Body and spout of a single-lever basin mixer, 4,000 a year. Datum: tap axis at the deck, spout forwards.

It stands on a base ring 5 high, with a 36.5 spigot rising 3 more. A 35 cartridge goes in from above, 24 from floor to shoulder. In its floor the outlet is 8.75 behind the axis and the inlets 4.4 in front, 7.6 to each side; two 4 mm pins, 3 long, are 6.5 behind, 11.2 to each side. An M38 x 1 nut holds it. A cover on the same thread seats on the rim, 12 above the shoulder.

From below come two M10 x 1 hoses under the inlets, and an M8 clamping stud 10.5 behind the axis. Water leaves through an M16.5 x 1 aerator 105 in front, at least 75 up.

Drinking water at 10 bar, tested at 16. Visible, matt black.

One casting avoids a joint between barrel and spout. I choose brass CC754S in a gravity die, with one sand core for the hoses' room and one for the waterway. It only stands in for CC770S, the dezincification-resistant drinking-water brass that the body needs. The die parts through the middle of the spout, whose top and underside have 2° of draft.

The barrel is 44 across. That leaves 4.5 round the 35 hose room and 2.8 at the thread's relief. The cartridge's seat is at 102 and the hose room ends at 69; the 33 between them holds the hose ports, the stud's thread and the waterway.

The waterway is 14 x 6 in a 12 thick spout, so about 3 of metal stays above and below. Between the inlets it narrows to 5.5 x 7, which leaves 2.3 to each drilling. The outlet is 89.5 up. A 21 boss carries the aerator; the web behind its seat is thin, about 1.2 at one place.

Seats, ports and threads are machined, then the outside is coated.

The part in FreeCAD (millimetres):

```python
"""Tap body."""

import math
import FreeCAD as App
import Part
from FreeCAD import Vector

TAP_D = 44
BODY_TOP = 138
RING_H = 5
FOOT_BORE = 37
FOOT_DEEP = 4
HOLLOW_D, CEILING = 35, 69  # cored room for the hose ends
SPOUT_W, SPOUT_R, SPOUT_Z, BOSS_D = 26, 3, 93.5, 21
SPOUT_T = 12
BOSS_Z = 89.5
REACH, RISE, CAST_DRAFT, WATERWAY, MOUTH_D, CAST_R = 105, 6, 2, (14, 6), 10, 1.5
NECK, NECK_END = (5.5, 7), -11  # the waterway is narrow where it passes between the inlets
AERATOR_D = 16.5
AERATOR_L = 9
AERATOR_BORE, AERATOR_THREAD, AERATOR_DEEP = 15.5, 7.5, AERATOR_L + 1
SEAT = 102
SEAT_D = 35.3
SHOULDER_H = 24
SHOULDER = SEAT + SHOULDER_H
OUTLET, INLETS, PINS = (0, 8.75), [(-7.58, -4.38), (7.58, -4.38)], [(-11.2, 6.5), (11.2, 6.5)]  # the cartridge's floor, hot on the left
OUTLET_D, INLET_D, SEAL_BORE, MOUTH_DEEP, PIN_HOLE, PIN_DEEP = 6.5, 5, 7, 2, 4.2, 3.5
PORT_Z, PORT_FACE, PORT_D, PORT_THREAD, PORT_BORE, PORT_DEEP = CEILING + 1, 13.5, 10, 13, 9, 15  # hose ports M10 x 1
GLAND_D, GLAND_H, GLAND_LEAD = 11.4, 2.5, 12  # room for a hose's O-ring, with a 30 degree lead-in
STUD_Y = 10.5
STUD_D = 8
STUD_THREAD = 13
STUD_BORE = 6.8
STUD_DEEP = 15.5
NUT_D = 38
UNDERCUT_D, UNDERCUT_Z, UNDERCUT_W, LEAD_IN = 38.4, SHOULDER - 3, 2, 0.5  # its thread's relief in the body; chamfer into the cartridge's bore


def turned(*profile):
    """A round piece from its half section: (diameter, z) corners."""
    points = [Vector(d / 2, 0, z) for d, z in profile]
    section = Part.Face(Part.makePolygon(points + points[:1]))
    return section.revolve(Vector(0, 0, 0), Vector(0, 0, 1), 360)


def rod(point, z, diameter, height):
    """A round bar standing on z, or hanging from it if the height is negative."""
    x, y = point
    return Part.makeCylinder(diameter / 2, abs(height), Vector(x, y, z), Vector(0, 0, height))


def slot_bar(length, width, y, depth):
    """A bar of slot section, long in x, running from y towards -y."""
    r = width / 2
    c = length / 2 - r
    outline = Part.Wire([
        Part.LineSegment(Vector(-c, y, r), Vector(c, y, r)).toShape(),
        Part.Arc(Vector(c, y, r), Vector(c + r, y, 0), Vector(c, y, -r)).toShape(),
        Part.LineSegment(Vector(c, y, -r), Vector(-c, y, -r)).toShape(),
        Part.Arc(Vector(-c, y, -r), Vector(-c - r, y, 0), Vector(-c, y, r)).toShape(),
    ])
    return Part.Face(outline).extrude(Vector(0, -depth, 0))


def tap_outside():
    """Barrel, spout and aerator boss, drafted both ways from the die's parting at x = 0."""
    length = REACH + SPOUT_W / 2
    inset = SPOUT_W / 2 * math.tan(math.radians(CAST_DRAFT))
    half = Part.makeWedge(
        0, 0, -SPOUT_T / 2, -SPOUT_T / 2 + inset, inset,
        length, SPOUT_W / 2, SPOUT_T / 2, SPOUT_T / 2 - inset, length - inset,
    ).rotated(Vector(0, 0, 0), Vector(0, 0, 1), -90)
    rounded = [e for e in half.Edges if e.CenterOfMass.x > 1 and e.CenterOfMass.y < -1]
    half = half.makeFillet(SPOUT_R, rounded)
    spout = (
        half.fuse(half.rotated(Vector(0, 0, 0), Vector(0, 1, 0), 180))
        .rotated(Vector(0, 0, 0), Vector(1, 0, 0), -RISE)
        .translated(Vector(0, 0, SPOUT_Z))
    )
    outside = rod((0, 0), RING_H, TAP_D, BODY_TOP - RING_H).fuse(spout)
    # the joint between spout and barrel
    joint = [
        e for e in outside.Edges
        if -TAP_D / 2 - 1 < e.CenterOfMass.y < -1 and abs(e.CenterOfMass.z - SPOUT_Z) < SPOUT_T
    ]
    return outside.makeFillet(CAST_R, joint).fuse(rod((0, -REACH), BOSS_Z, BOSS_D, SPOUT_T))


def tap_waterway():
    """The cored passage from the cartridge's outlet to the aerator."""
    rise = math.tan(math.radians(RISE))
    neck_start = OUTLET[1] + OUTLET_D / 2 + 2
    neck = slot_bar(NECK[1], NECK[0], neck_start, neck_start - (NECK_END - 4)).rotated(
        Vector(0, 0, 0), Vector(0, 1, 0), 90
    )
    far_end = -REACH - MOUTH_D / 2 - 2.5
    passage = slot_bar(*WATERWAY, NECK_END, NECK_END - far_end).fuse(neck)
    ends = [
        e for e in passage.Edges
        if e.CenterOfMass.y < far_end + 0.01 or e.CenterOfMass.y > neck_start - 0.01
    ]
    return (
        passage.makeFillet(CAST_R, ends)
        .rotated(Vector(0, 0, 0), Vector(1, 0, 0), -RISE)
        .translated(Vector(0, 0, SPOUT_Z))
        .fuse(rod(OUTLET, SPOUT_Z, OUTLET_D, SEAT + 2 - SPOUT_Z))
        .fuse(rod((0, -REACH), BOSS_Z, MOUTH_D, SPOUT_Z + REACH * rise - BOSS_Z))
    )


def hose_room():
    room = rod((0, 0), 0, HOLLOW_D, CEILING)
    return room.makeFillet(CAST_R, [e for e in room.Edges if e.CenterOfMass.z > CEILING - 1])


cartridge_room = turned(
    (0, SEAT), (SEAT_D, SEAT), (SEAT_D, UNDERCUT_Z - LEAD_IN), (SEAT_D + 2 * LEAD_IN, UNDERCUT_Z),
    (UNDERCUT_D, UNDERCUT_Z), (UNDERCUT_D, UNDERCUT_Z + UNDERCUT_W),
    (NUT_D, UNDERCUT_Z + UNDERCUT_W), (NUT_D, BODY_TOP - LEAD_IN / 2), (NUT_D + LEAD_IN, BODY_TOP), (0, BODY_TOP),
)

lead_h = (GLAND_LEAD - GLAND_D) / 2 / math.tan(math.radians(30))
port = turned(
    (0, PORT_Z - 2), (PORT_FACE, PORT_Z - 2), (PORT_FACE, PORT_Z),
    (GLAND_LEAD, PORT_Z), (GLAND_D, PORT_Z + lead_h), (GLAND_D, PORT_Z + GLAND_H),
    (PORT_D, PORT_Z + GLAND_H), (PORT_D, PORT_Z + PORT_THREAD),
    (PORT_BORE, PORT_Z + PORT_THREAD), (PORT_BORE, PORT_Z + PORT_DEEP),
    (INLET_D, PORT_Z + PORT_DEEP), (INLET_D, SEAT), (0, SEAT),
)

body = (
    tap_outside()
    .cut(hose_room())
    .cut(rod((0, 0), RING_H, FOOT_BORE, FOOT_DEEP))
    .cut(tap_waterway())
    .cut(cartridge_room)
)
for pin in PINS:
    body = body.cut(rod(pin, SEAT, PIN_HOLE, -PIN_DEEP))
for mouth in [OUTLET, *INLETS]:
    body = body.cut(rod(mouth, SEAT, SEAL_BORE, -MOUTH_DEEP))
for x, y in INLETS:
    body = body.cut(port.translated(Vector(x, y, 0)))

result = (
    body
    .cut(rod((0, STUD_Y), CEILING, STUD_BORE, STUD_DEEP))
    .cut(rod((0, STUD_Y), CEILING, STUD_D, STUD_THREAD))
    .cut(rod((0, -REACH), BOSS_Z, AERATOR_BORE, AERATOR_DEEP))
    .cut(rod((0, -REACH), BOSS_Z, AERATOR_D, AERATOR_THREAD))
    .removeSplitter()
)
Part.show(result)
```
